One side of the air shroud round a fan-cooled motor. Datum: the motor's axis, with x outward and y up, and z rearward from the shroud's front edge; sizes in mm.
- It rests on six spacers with M8 screws: tops at y ±96, x 121, z 56, 156 and 256.
- The upper and lower shrouds lay their feet on its outside, x 101 to 151, under the same screws.
- The motor's fins reach x 149.5. Air should stay among them, but nothing may touch.
- The fan housing starts at z 298. Its bracket, y −77.5 to 66.5, comes forward to z 294 and must stay clear.
- Room outward: x 170.
- Load: air at under 200 Pa, and knocks in a workshop with coolant mist.
- 400 a year.

A shallow channel does the whole job: the web closes the air duct, and the two flanges lie on the spacers. It is laser-cut from 1.52 mm DC01 and bent twice, with no tool to pay for, then powder coated against the mist.

Air pressure pushes on the web with only 200 × 0.195 × 0.295 = 12 N, so thin sheet is enough. The outer face stands at x 154, which leaves 3 mm between sheet and fin tips. The flanges are 97.5 mm from the axis outside, so their inner faces meet the spacers at 96.

Holes of 9.5 mm give the M8 screws 0.75 mm all round for scatter in the bends. At the rear edge a notch 146 mm high and 7 mm deep lets the fan housing's bracket in, with 1 mm to spare above and below.

The part in build123d (millimetres):

```python
"""Far side panel."""

import math
from build123d import *

LEDGE = 89
SHEET_T = 1.52
SHROUD_AT = 134
SHROUD_END = 429
SIDE_FACE = 154
SPACER_L = 9
SPACER_SINK = 2
PANEL_SEAT = LEDGE - SPACER_SINK + SPACER_L
PANEL_HALF = PANEL_SEAT + SHEET_T
PANEL_LIP = 105
LEDGE_SCREW_Y = 121
LEDGE_SCREW_STATIONS = (190, 290, 390)
FAN_MID = -5.5
BRACKET_HALF = 72
PANEL_NOTCH_AT = 422


def folded(points, thickness, plane=Plane.XY):
    """The section of a sheet along its middle line, bent with an inner radius of one thickness."""
    with BuildSketch(plane) as sketch:
        with BuildLine():
            FilletPolyline(*points, radius=1.5 * thickness)
            offset(amount=thickness / 2, side=Side.BOTH, kind=Kind.INTERSECTION)
        make_face()
        for end, inner in ((points[0], points[1]), (points[-1], points[-2])):
            heading = math.degrees(math.atan2(end[1] - inner[1], end[0] - inner[0]))
            with Locations(Location(end, heading)):
                Rectangle(thickness, 2 * thickness, align=(Align.MIN, Align.CENTER), mode=Mode.SUBTRACT)
    return sketch.sketch


def radial(x, y, z, way=1):
    """A place whose own z points up (way 1) or down (way -1) across the motor's axis."""
    return Location((x, y, z), (-90 * way, 0, 0))


SHROUD_L = SHROUD_END - SHROUD_AT
SHROUD_HOLES = [station - SHROUD_AT for station in LEDGE_SCREW_STATIONS]
SHEET_HOLE = 9.5


def channel_line(half, lip, thickness):
    """The middle line of a side panel on the +x side."""
    web, flange = SIDE_FACE - thickness / 2, half - thickness / 2
    return [(lip, -flange), (web, -flange), (web, flange), (lip, flange)]


with BuildPart() as panel:
    extrude(folded(channel_line(PANEL_HALF, PANEL_LIP, SHEET_T), SHEET_T), SHROUD_L, dir=(0, 0, 1))
    with Locations(*[radial(LEDGE_SCREW_Y, 0, z) for z in SHROUD_HOLES]):
        Hole(SHEET_HOLE / 2)
    with BuildSketch(Plane.YZ.offset(SIDE_FACE)):  # clears the bracket of the fan housing
        with Locations((FAN_MID, PANEL_NOTCH_AT - SHROUD_AT)):
            RectangleRounded(2 * BRACKET_HALF + 2, 20, 1, align=(Align.CENTER, Align.MIN))
    extrude(amount=-SHEET_T, mode=Mode.SUBTRACT)

result = panel.part
```
